- Closes the underside of a robot's hollow base and carries a small circuit board inside it.
- Datum: the seat in the base, a flat ring round a Ø170 opening, at the bottom of a round recess Ø192 and 6 mm deep. Six M4 threads on Ø181, the first at 30° from the forward axis.
- The pedestal's top lies under the recess, so plate and screw heads share those 6 mm.
- Above: a motor's end hangs 3 mm over the seat, centred 60 mm forward.
- Board: four pressed-in standoffs, Ø4.2, at 7.5 and −47.5 mm along the forward axis and 35.5 mm to either side.
- Load: the board, and a hand plugging in its leads.
- Damp may creep in under the foot.
- 500 a year.

A flat disc with ten holes needs no tool: it is laser cut from 1.52 mm DC01 and zinc plated against the damp.

Depth decides the thickness. The plate and the 2.2 mm head of an M4 button screw take 3.7 of the 6 mm, which leaves 2.3 above the pedestal. The top stays flat, since the motor is only 3 mm away.

The diameter is 191, half a millimetre clear of the recess all round. The six 4.5 mm holes keep 2.75 mm of metal to the edge.

The four standoff holes are reamed to 4.2 after cutting, because a laser-cut edge is too rough and tapered for a press fit in so thin a sheet.

The part in CadQuery (millimetres):

```python
"""Base plate. X points forward and Z up from the plate's underside; its top, at Z = 1.52, lies against the seat in the base."""

import cadquery as cq

SHEET = 1.52
CLEAR = {3: 3.4, 4: 4.5, 5: 5.5, 6: 6.6, 8: 9, 10: 11}

FLOOR_RECESS = (192, 6)
FLOOR_BOLTS = (181, 6, 4, 30)  # circle, count, size, first
BOARD_AT = (-20, 0)
BOARD_HOLES = (55, 71)
STANDOFF_D = 4.2

circle, count, size, first = FLOOR_BOLTS

result = (
    cq.Workplane("XY")
    .circle((FLOOR_RECESS[0] - 1) / 2)
    .extrude(SHEET)
    .faces(">Z")
    .workplane(origin=(0, 0, SHEET))
    .polarArray(circle / 2, first, 360, count)
    .hole(CLEAR[size])
    .faces(">Z")
    .workplane(origin=(*BOARD_AT, SHEET))
    .rarray(*BOARD_HOLES, 2, 2)
    .hole(STANDOFF_D)
)
```
